Sheet-metal housings are set between two welded columns. The window is 950 mm wide and the housings 944 mm, so that they go in despite welding distortion.

- Job: fill the gap at each fixing screw, so that tightening does not pull the sheet out of shape.
- Nominal gap: 3 mm each side.
- Screw: M6, passing square through the gap, 30 mm behind the columns' front face.
- The part is slid in by hand from the front before the screw goes in.
- Painted column on one side, 2 mm painted sheet on the other.
- Indoors, sometimes damp.
- 280 a year.

The job is to pass a screw's clamping force across a 3 mm gap, so the part is a 3 mm plate with a hole. Sheet of that thickness comes ready galvanised. It needs no paint, which would add to the thickness.

One thickness alone does not do the job, though. Two plates take up all of the 6 mm between window and housing, but four coats of paint at about 0.08 mm have already taken 0.3 mm of it, and welding distortion makes the gap differ from screw to screw. So the same outline is cut from 1 mm and 0.5 mm sheet as well, and each screw gets a set: one plate of 3 mm, two of 1 mm and one of 0.5 mm. Each gap is measured and packed to within 0.5 mm. With 3 mm on one side, for instance, the 2.7 mm left on the other takes 2.5 mm of thin plates.

At 40 mm high and 60 mm from front to back it spreads the force well beyond the head of an M6 screw on 2 mm sheet. A 40 mm square would do that too, but its front edge would end 10 mm inside the gap, where no finger reaches. Pushed in level with the column's face, the 60 mm plate has its hole at the screw's depth, and with the hole in the middle it goes in either way round. A strip of tape from its front edge to the column's face keeps it from dropping until the screw is through, and is then pulled off. The model below is the 3 mm plate of the set. The hole is 6.6 mm, so the screw keeps the plate in place once it is through. Corners are rounded to 3 mm to spare fingers and paint.

Laser cutting suits 280 sets a year, which are 1120 plates: the pieces nest closely in a sheet, and no punch tool is needed.

The part in CadQuery (millimetres):

```python
"""Shim."""

import cadquery as cq

CLEAR = {4: 4.5, 5: 5.5, 6: 6.6, 8: 9, 10: 11, 12: 13.5, 14: 15.5, 16: 17.5}
FLANGE_SCREW_Y = 30  # from the outer face
SHIM = (40, 3)  # high, thick; cabinet, plinth and rear apron go in between the columns with room to spare, and are shimmed at each screw; also cut from 1 and 0.5 sheet

high, t = SHIM
result = (
    cq.Workplane("XY")
    .box(2 * FLANGE_SCREW_Y, high, t, centered=(True, True, False))  # its front edge lies level with the column's face, either way round
    .edges("|Z")
    .fillet(3)
    .faces(">Z")
    .workplane()
    .hole(CLEAR[6])
)
```
